Needed 400 times a year: the piece that carries a reducer's output shaft and bolts the reducer under a machine's aluminium base. Measured up from the end of the reducer's body at z = 0, the body offers a socket 54 mm across and 10.5 deep, outside diameter 61, with four radial M4 screws at z -6; two 32004 X bearings, cups 42 x 12 mm, stand back to back with their cups' backs at z 10.49 and 16.5; and the base's underside is at z 21, with a slot 50 mm wide, 50.4 long along x and 11 deep, and M5 threads on a 74 mm circle, 20° either side of ±y. The piece slides along that slot to set the gears' backlash, against an M5 jack screw that meets it from +x at z 26. A tooth force of 2.5 kN acts at z 39.5, 2.4 kN of it along y and 0.9 kN toward the jack screw, the joint must keep grease in, the bearings warm up in use, and a straight key must reach the M5 screws past a 62 mm square part below.

The bearing seats decide the material. In aluminium, 40 K of warming would open a 42 mm seat by about 0.018 mm against the cups, nearly the whole 0.02 mm press fit. C45 grows with them. The piece is turned, and both seats are ground in one holding so that they share an axis.

A web of 6.01 mm between the seats separates the cups. Below the lower seat the bore opens to 42.4 mm, so the cup is pressed only over its last stretch.

A 54.01 mm spigot presses lightly into the body and is tapped for the four radial screws. A 49.98 mm pilot, 9.5 mm long, enters the base's slot. It carries the 2.4 kN across the slot into its flanks, and the 0.9 kN along it onto the jack screw.

The flange is 84 mm across and 8 mm thick, with flats 62 mm apart. Its M5 holes lie 34.8 mm out along y, clear of the square part's edge at 31. A groove in its top face holds the O-ring.

The model, in CadQuery:

```python
"""Reducer head."""

import math
import cadquery as cq

CLEAR = {2: 2.4, 2.5: 2.9, 4: 4.5, 5: 5.5, 6: 6.6}  # ISO 273 clearance holes
EDGE, SMALL_EDGE, LEAD_IN = 0.5, 0.3, 1  # chamfers
TIGHT, SEAT, SLIP = 0.02, 0.01, 0.02  # press fit, light press fit and locating fit
DECK = 36
MAIN_SUNK = 5.5
GEAR_W = 15
COLLAR_H = 4.5
PINION_W = 16
TAPER_OD = 42
TAPER_W = 15
CUP_W = 12
CUP_SHOULDER_D = 36
CUP_WAY_D = 42.4
SPACER_L = 6
PRELOAD = 0.01
BODY_D = 61
BODY_L = 36
RADIAL_SCREW = 4
RADIAL_SCREW_L = 10
RADIAL_SCREWS = 4
RADIAL_FROM_END = 6
SPIGOT_D = 54
SPIGOT_L = 10
HEAD_L, HEAD_FLANGE_D, HEAD_FLANGE_T, HEAD_PILOT_L = 21, 84, 8, 9.5
HEAD_O_RING, HEAD_O_RING_GROOVE_W, HEAD_O_RING_ROOM = (54, 1.5), 2, 1.2  # bore and cord; squeezed 20% against the base
HEAD_SCREW = 5
HEAD_PCD = 74
HEAD_SPREAD = 20
SQUARE = 62
ADAPTER_H = 31.5
PILOT_D = 50
Z_HEAD = ADAPTER_H + BODY_L
Z_BASE = Z_HEAD + HEAD_L
Z_DECK = Z_BASE + DECK
Z_MAIN = Z_DECK - MAIN_SUNK
Z_GEAR = Z_MAIN - COLLAR_H - GEAR_W
Z_PINION = Z_GEAR + (GEAR_W - PINION_W) / 2
Z_UPPER_BEARING = Z_PINION - TAPER_W  # both bearings are placed by the faces that they turn to the spacer
Z_LOWER_BEARING = Z_UPPER_BEARING - SPACER_L


def around(pcd, angles):
    return [(pcd / 2 * math.cos(math.radians(a)), pcd / 2 * math.sin(math.radians(a))) for a in angles]


def evenly(count, start=0):
    return [start + 360 * k / count for k in range(count)]


HEAD_FLANGE_HOLES = around(HEAD_PCD, [side + way * HEAD_SPREAD for side in (90, 270) for way in (-1, 1)])
RADIAL_ANGLES = evenly(RADIAL_SCREWS)
HEAD_TOP = HEAD_L + HEAD_PILOT_L
HEAD_WEB = (Z_LOWER_BEARING - PRELOAD - Z_HEAD, Z_UPPER_BEARING - Z_HEAD)
CUP_SEAT_START = HEAD_WEB[0] - CUP_W
HEAD_OUTSIDE = [(SPIGOT_D + SEAT, -SPIGOT_L, EDGE), (SPIGOT_D + SEAT, 0), (BODY_D, 0, SMALL_EDGE), (BODY_D, HEAD_L - HEAD_FLANGE_T),
                (HEAD_FLANGE_D, HEAD_L - HEAD_FLANGE_T, EDGE), (HEAD_FLANGE_D, HEAD_L, EDGE), (PILOT_D - SLIP, HEAD_L), (PILOT_D - SLIP, HEAD_TOP, EDGE)]
HEAD_INSIDE = [(CUP_WAY_D, -SPIGOT_L, EDGE), (CUP_WAY_D, CUP_SEAT_START - LEAD_IN), (TAPER_OD - TIGHT, CUP_SEAT_START), (TAPER_OD - TIGHT, HEAD_WEB[0]),
               (CUP_SHOULDER_D, HEAD_WEB[0], SMALL_EDGE), (CUP_SHOULDER_D, HEAD_WEB[1], SMALL_EDGE), (TAPER_OD - TIGHT, HEAD_WEB[1]), (TAPER_OD - TIGHT, HEAD_TOP, EDGE)]


def chamfered(corners):
    """The (radius, z) points of a closed contour, with its chamfers cut."""
    points = []
    for k, (d, z, *size) in enumerate(corners):
        if not size:
            points.append((d / 2, z))
            continue
        for other in (corners[k - 1], corners[(k + 1) % len(corners)]):
            dr, dz = (other[0] - d) / 2, other[1] - z
            share = size[0] / math.hypot(dr, dz)
            points.append((d / 2 + share * dr, z + share * dz))
    return points


groove = (
    cq.Workplane("XY", origin=(0, 0, HEAD_L - HEAD_O_RING_ROOM))
    .circle(HEAD_O_RING[0] / 2 + HEAD_O_RING_GROOVE_W)
    .circle(HEAD_O_RING[0] / 2)
    .extrude(HEAD_O_RING_ROOM)
)

head = (
    cq.Workplane("XZ")
    .polyline(chamfered([*HEAD_OUTSIDE, *HEAD_INSIDE[::-1]]))
    .close()
    .revolve(360, (0, 0, 0), (0, 1, 0))
    .cut(groove)
    .intersect(cq.Workplane("XY").box(SQUARE, 2 * HEAD_FLANGE_D, 2 * HEAD_TOP))
    .copyWorkplane(cq.Workplane("XY", origin=(0, 0, HEAD_L)))
    .pushPoints(HEAD_FLANGE_HOLES)
    .hole(CLEAR[HEAD_SCREW])
)

# the radial holes run out past the round face of the spigot
radial_hole = (
    cq.Workplane("YZ", origin=(SPIGOT_D / 2 - RADIAL_SCREW_L, 0, -RADIAL_FROM_END))
    .circle(RADIAL_SCREW / 2)
    .extrude(RADIAL_SCREW_L + EDGE)
)
for angle in RADIAL_ANGLES:
    head = head.cut(radial_hole.rotate((0, 0, 0), (0, 0, 1), angle))

result = head
```
